On hard floors, the owner of a floor robot swaps its brush roller for this insert, which sucks dirt in through a plain mouth. Datum: the opening's front edge at the middle, and the robot's underside. The opening is 182.4 by 65.4 mm in a 2.5 mm floor. Above it the roller's tunnel, 153 mm wide, rises to 34 mm, with a radius of 23.4 mm about an axis 29.2 mm behind the edge. The air must reach the bin's inlet, 58 mm wide at 15 to 31 mm height, through a channel of that size in the tunnel's rear wall. Below the channel, up to 13 mm height, a throat 63 mm wide gives more room; its rear wall is 54.9 mm behind the edge. Along the opening's front and rear the tunnel's housing lies on the floor, but for pockets up to 6 mm height: two 15 mm wide, 45 mm either side of the middle, reach 2.1 mm ahead of the front edge, and two 13 mm wide, 60 mm either side, reach 2.8 mm behind the rear edge. In the left 12 mm, from 14 to 44 mm behind the edge, a gear case comes down to 1.3 mm above the underside. The insert carries a rubber scraper that runs 31 mm behind the edge and sweeps forward at 25.5° beyond 33 mm from the middle. It must come out by hand, without tools. Suction is 4 kPa; 50,000 are needed a year.

The insert must seal well enough, yet swing out by hand. I hook its front edge over the floor with two 14 mm tongues and hold the rear with two sliding latches, which run in windows over finger dishes.

Swinging about the front edge decides the duct's end. It is cut so that no point lies more than about 53 mm from that edge, while the tunnel's rear wall stands about 54 mm away at the channel's sill, and the throat's rear wall nearly 55 mm.

The mouth is 69 mm wide at the scraper and 23 mm deep. It narrows into a duct about 58 mm wide, the width of the bin's inlet, with 1.6 mm walls. Behind the mouth a raised floor runs level with the inlet's sill, so dirt meets no step at the bin, only a gap of 1.1 mm.

ABS moulds plate, duct and tongues in one piece, with a slide for the duct. The plate is 2.5 mm thick, flush with the underside, and is thinned to 1.0 mm under the gear case. That leaves a gap of 0.3 mm, of which the case can take up 0.15 mm by sitting lower in its screw holes. With 1.2 mm of plate the gap would be only 0.1 mm, and the case could push the plate out of flush. Five bosses take the scraper's screws.

The model, in CadQuery:

```python
"""Suction plate. It lies on its back: z runs toward the ground, with the robot's underside at 85; the front is -y, the left -x, and the opening's front edge lies at y = -41.2."""

import math
import cadquery as cq

UNDER = 85  # underside; the floor lies 10 beyond it when the robot drives
SKIN, WALL, THIN = 2.5, 2, 1.6  # floor and outer wall, inner walls, small mouldings
FLOOR = UNDER - SKIN
PILOT = 1.75
BOSS = 4.6
BAY_W, BAY_FRONT, BAY_REAR = 182, -41, 24
MOUTH_W, MOUTH_REAR, MOUTH_FRONT, THROAT_W = 69, -11.8, -35, 58
SCRAPER_KNEE = 33
SCRAPER_Y = -10.3
SCRAPER_SWEEP = 25.5
KEEPER_W = 7.5
KEEPER_SCREW_X = (-72.5, -40, 0, 40, 72.5)
LATCH_X, DISH_W, DISH_Y, LATCH_TRAVEL = 60, 18.6, (-18.8, 0.5), 2.5
LATCH_SCREW_Y = 5.5
LATCH_SEAT = -19
LATCH_Z = 79.3
TONGUE_X = 45
TUNNEL_Y = -12
TUNNEL_Z = 74
INLET_Z = (54, 70)
THROAT_Y = 15.7
PORT_END = [(0.8, 55), (6.3, 61), (9.9, 70), (10.8, FLOOR)]  # the port's duct ends against the throat, on the arc in which it swings out
ROLLER_BOX_X = -79
ROLLER_BOX_FLAT = 9.7


def pair(x, y):
    return [(-x, y), (x, y)]


def both(half):
    """The whole of a symmetric outline from its right half."""
    return [*half, *((-x, y) for x, y in reversed(half))]


def lean(run, angle=1):
    return run * math.tan(math.radians(angle))


def span(x0, x1, y0, y1, z0, z1):
    return cq.Workplane(origin=((x0 + x1) / 2, (y0 + y1) / 2, (z0 + z1) / 2)).box(x1 - x0, y1 - y0, abs(z1 - z0))


def across(points, half_width):
    """An outline in y and z, drawn out along x to both sides."""
    return cq.Workplane("YZ").polyline(points).close().extrude(half_width, both=True)


def swept(x):
    return SCRAPER_Y - lean(max(abs(x) - SCRAPER_KNEE, 0), SCRAPER_SWEEP)


KEEPER_SCREWS = [(x, swept(x) + (3.2 if x else KEEPER_W / 2)) for x in KEEPER_SCREW_X]


def port_duct(t=0):
    """The room of the duct from the mouth to the bay's throat, or with t its wall."""
    corner = (-24.5 - t, 58.5 - t)
    side = (
        across([(-25.5 - t, FLOOR + 1), corner, (THROAT_Y, 56 - t), (THROAT_Y, FLOOR + 1)], 40)
        .edges(cq.selectors.NearestToPointSelector((0, *corner)))
        .fillet(17 + t)
    )
    plan = (
        cq.Workplane(origin=(0, 0, FLOOR))
        .polyline(both([(THROAT_W / 2 + t + 0.4, THROAT_Y + 2), (THROAT_W / 2 + t - 0.3, -30)]))
        .close()
        .extrude(50 - FLOOR, taper=1)
    )
    return side.intersect(plan)


def behind_port():
    return across([(PORT_END[0][0], 50), *PORT_END, (60, FLOOR), (60, 50)], THROAT_W / 2 + 3)


def port_floor():
    """It carries the mouth's rear wall up to the sill of the bin's inlet, so that the duct keeps its section all the way"""
    rear, sill = MOUTH_REAR - 0.2, INLET_Z[1]
    corner = (rear + THIN, sill + 1.7)
    section = [(rear, FLOOR), (rear, UNDER - 6), (rear - 0.15, sill - 0.3), (THROAT_Y, sill), (THROAT_Y, sill + 1.4), corner, (rear + THIN, FLOOR)]
    return (
        across(section, 40)
        .edges(cq.selectors.NearestToPointSelector((0, *corner)))
        .fillet(1)
        .intersect(port_duct(0.8))
    )


def mouth(t=0):
    top = both([(MOUTH_W / 2 + t, MOUTH_REAR + t), (MOUTH_W / 2 - 4 + t, MOUTH_FRONT - t)])
    low = both([(THROAT_W / 2 - 0.4 + t, MOUTH_REAR - 0.2 + t), (THROAT_W / 2 - 0.6 + t, -25 - t)])
    return (
        cq.Workplane(origin=(0, 0, UNDER - t))
        .polyline(top)
        .close()
        .workplane(offset=-6)
        .polyline(low)
        .close()
        .loft(ruled=True)
    )


def gear_case_relief():
    """Room for the roller's gear case in the back of the plate, with 0.3 below it, as it can sit 0.15 lower in its screw holes"""
    return span(-BAY_W / 2, ROLLER_BOX_X + 1, TUNNEL_Y - 15, TUNNEL_Y + 15, FLOOR, TUNNEL_Z + ROLLER_BOX_FLAT + 0.3)


def spring_seats(x, y, width, reach, height, draft):
    """A wall behind each of two springs' ends, with a cheek on either side that reaches along it."""
    growth = lean(height, draft)
    blocks = (
        cq.Workplane(origin=(0, 0, FLOOR))
        .pushPoints(pair(x, y + (reach - WALL) / 2))
        .rect(width + 2.8, reach + WALL)
        .extrude(-height, taper=draft)
    )
    slots = (
        cq.Workplane(origin=(0, 0, FLOOR - height))
        .pushPoints(pair(x, y + reach - growth / 2))
        .rect(width + 2 * growth, 2 * reach + growth)
        .extrude(height, taper=draft)
    )
    return blocks.cut(slots)


plate = (
    span(-BAY_W / 2, BAY_W / 2, BAY_FRONT, BAY_REAR, FLOOR, UNDER)
    .edges("|Z and >Y")
    .fillet(5)
    .edges("|Z and <Y")
    .fillet(2)
)
plate = plate.union(port_duct(THIN)).union(mouth(1.4))
plate = plate.cut(port_duct()).cut(mouth())
plate = plate.cut(span(-THROAT_W / 2 + 0.6, THROAT_W / 2 - 0.6, -24.9, MOUTH_REAR - 0.2, UNDER - 8, UNDER))
plate = plate.union(port_floor()).cut(behind_port()).cut(gear_case_relief())

# Tongues, bosses and the latches' guides
tongues = (
    cq.Workplane(origin=(0, 0, FLOOR))
    .pushPoints(pair(TONGUE_X, BAY_FRONT + 0.3))
    .rect(14, 5)
    .extrude(-1.8)
    .edges("|Z")
    .fillet(1)
)
keeper_rib = span(-2.3, 2.3, MOUTH_REAR - 0.2, KEEPER_SCREWS[2][1], FLOOR - 3, FLOOR)
keeper_bosses = cq.Workplane(origin=(0, 0, FLOOR)).pushPoints(KEEPER_SCREWS).circle(BOSS / 2).extrude(-3)
keeper_holes = cq.Workplane(origin=(0, 0, UNDER)).pushPoints(KEEPER_SCREWS).circle(PILOT / 2).extrude(-SKIN - 3)
plate = plate.union(tongues).union(keeper_rib).union(keeper_bosses).cut(keeper_holes)

boss_top = LATCH_Z - 0.2
latch_screws = cq.Workplane(origin=(0, 0, boss_top)).pushPoints(pair(LATCH_X, LATCH_SCREW_Y))
latch_bosses = latch_screws.circle(BOSS / 2).extrude(FLOOR - boss_top, taper=-0.6)
# Deep holes, which narrow from the top so that their pins draw
latch_cores = (
    cq.Workplane(origin=(0, 0, boss_top))
    .pushPoints(pair(LATCH_X, LATCH_SCREW_Y))
    .circle(PILOT / 2)
    .extrude(UNDER - 0.9 - boss_top, taper=0.6)
)
plate = plate.union(latch_bosses).cut(latch_cores)
plate = plate.union(spring_seats(LATCH_X, LATCH_SEAT, 4.4, 2.5, 5, 0.5))

# Finger dishes with the latches' windows
dish = (
    cq.Sketch()
    .rect(DISH_W, DISH_Y[1] - DISH_Y[0])
    .vertices("<Y")
    .fillet(9)
    .reset()
    .vertices(">Y")
    .fillet(5)
    .reset()
)
for x in (-LATCH_X, LATCH_X):
    plate = plate.cut(cq.Workplane(origin=(x, sum(DISH_Y) / 2, UNDER)).placeSketch(dish).extrude(-1, taper=15))
windows = (
    cq.Workplane(origin=(0, 0, FLOOR))
    .pushPoints(pair(LATCH_X, -3.2 - LATCH_TRAVEL / 2))
    .rect(16.4, 5.4 + LATCH_TRAVEL)
    .extrude(SKIN - 1)
    .edges("|Z")
    .fillet(2.6)
)
result = plate.cut(windows)
```
